A wheeled cabinet needs its right side closed by one removable skin that wraps round both corners. Datum: cabinet middle, heights from the floor.

- Base plate top at 172, top cover's underside at 906. The side's outer face runs straight from 259 out at the top to 224.5 at the bottom.
- Front and rear faces lie 252 from the middle, corner radius 50. Flat panels end 147 from the middle.
- Screw bosses with 13.8 mm pilots, front and rear alike: 182 out at heights 849 and 552, 158 out at 260.
- A probe cup hangs on two 3.5 mm screws at height 794, 97 and 113 ahead of the middle. A steel plate, 120 high, 60 wide and 2 thick, is bonded behind it and spreads a hand's load over the skin.
- The front corner needs an opening of 38 x 100, radius 8, at height 693. Its centre is 44 in from the side face, and it looks forward, turned 12° outward.
- The cabinet holds 230 V, and the screw bosses are plastic. A metal skin needs its own earth lead, on an M5 weld stud inside the side face, at height 215 and midway between front and rear. The lead has a loop that lets the skin come off.

It is wiped daily and comes off for service. 60 a year.

The skin closes, looks tidy and holds one probe cup; the frame carries the other loads. I choose 1.2 mm DC01 steel sheet, laser cut flat with all its holes, then rolled at two corners and powder coated. Every face is flat or single-curved, so the leaning side needs no press tool.

The edges stop at 147.6 mm, which leaves a 0.6 mm gap to the panels. Top and bottom stay 0.5 and 2 mm clear of their neighbours, so the cover comes off sideways once the two leg caps on its side are unscrewed. Six 14 mm holes locate the bosses' pilots with 0.1 mm all round. Two 4 mm holes pass the cup's screws. The corner opening is cut in the flat blank too, and the roll brings it to its angle. Cut edges are brushed round, because hands hold them during service. The M5 earth stud is welded on before the coat, and its thread and seat are masked, because the plastic bosses give the skin no path to the earthed frame. In service the earth lead comes off last and goes back on first.

The model, in CadQuery:

```python
"""Right cover."""

import math
import cadquery as cq

DECK_Z = 950
DECK_T = 32
CABINET_Y, CABINET_D, CABINET_HALF_W, CORNER_R, TAPER = 80, 504, 259, 50, 2.7
TOP_Z = DECK_Z - DECK_T
TOP_T = 12
FRAME_Z = TOP_Z - TOP_T
SHEET_T = 1.2
COVER_Z = (174, FRAME_Z - 0.5)
PANEL_HALF_W = 147
PANEL_GAP = 0.6
COVER_SCREWS = ((182, 849), (182, 552), (158, 260))
RECESS_Z, RECESS_W, RECESS_H, RECESS_R, RECESS_DEPTH, RECESS_TURN, RECESS_IN = 693, 38, 100, 8, 20, 12, 44
BOSS_PILOT_R = 7
CUP_Z = 836
CUP_Y = (-25, 80)
CUP_SCREW_Z = -42
CUP_SCREW_Y = 8
CUP_SCREW_D = 4


def rounded(w, h, r):
    return cq.Sketch().rect(w, h).vertices().fillet(r)


def turn(axis, degrees):
    return cq.Location((0, 0, 0), axis, degrees)


# the right cover's leaning face: x out of it, z up it
SIDE = cq.Location((CABINET_HALF_W, 0, FRAME_Z)) * turn((0, 1, 0), TAPER)
FRONT_Y = -CABINET_D / 2


def down_side(z):
    """How far down the leaning face a height lies."""
    return (z - FRAME_Z) / math.cos(math.radians(TAPER))


def side_skin(inset):
    section = rounded(2 * CABINET_HALF_W - 2 * inset, CABINET_D - 2 * inset, CORNER_R - inset)
    plane = cq.Plane(SIDE * cq.Location((-CABINET_HALF_W, 0, 40)))
    return cq.Workplane(plane).placeSketch(section).extrude(-FRAME_Z)


# z out of the corner
RECESS = (
    SIDE
    * cq.Location((-RECESS_IN, FRONT_Y, down_side(RECESS_Z)))
    * turn((0, 0, 1), RECESS_TURN)
    * turn((1, 0, 0), 90)
)
recess = (
    cq.Workplane(cq.Plane(RECESS))
    .placeSketch(rounded(RECESS_W, RECESS_H, RECESS_R))
    .extrude(RECESS_DEPTH, both=True)
)

# Screws through the front and rear faces, right of the middle.
cover_screws = (
    cq.Workplane("XZ")
    .pushPoints(COVER_SCREWS)
    .circle(BOSS_PILOT_R)
    .extrude(CABINET_D, both=True)
)

# Cup screws through the leaning face
RIGHT_CUP = CUP_Y[0] - CABINET_Y
CUPS = SIDE * cq.Location((0, RIGHT_CUP, down_side(CUP_Z + CUP_SCREW_Z))) * turn((0, 1, 0), 90)
cup_screws = (
    cq.Workplane(cq.Plane(CUPS))
    .pushPoints([(0, -CUP_SCREW_Y), (0, CUP_SCREW_Y)])
    .circle(CUP_SCREW_D / 2)
    .extrude(2 * SHEET_T, both=True)
)

extent = (
    cq.Workplane("XY", origin=(PANEL_HALF_W + PANEL_GAP, 0, COVER_Z[0]))
    .box(CABINET_HALF_W, 2 * CABINET_D, COVER_Z[1] - COVER_Z[0], centered=(False, True, False))
)

result = (
    side_skin(0)
    .cut(side_skin(SHEET_T))
    .intersect(extent)
    .cut(recess)
    .cut(cover_screws)
    .cut(cup_screws)
)
```
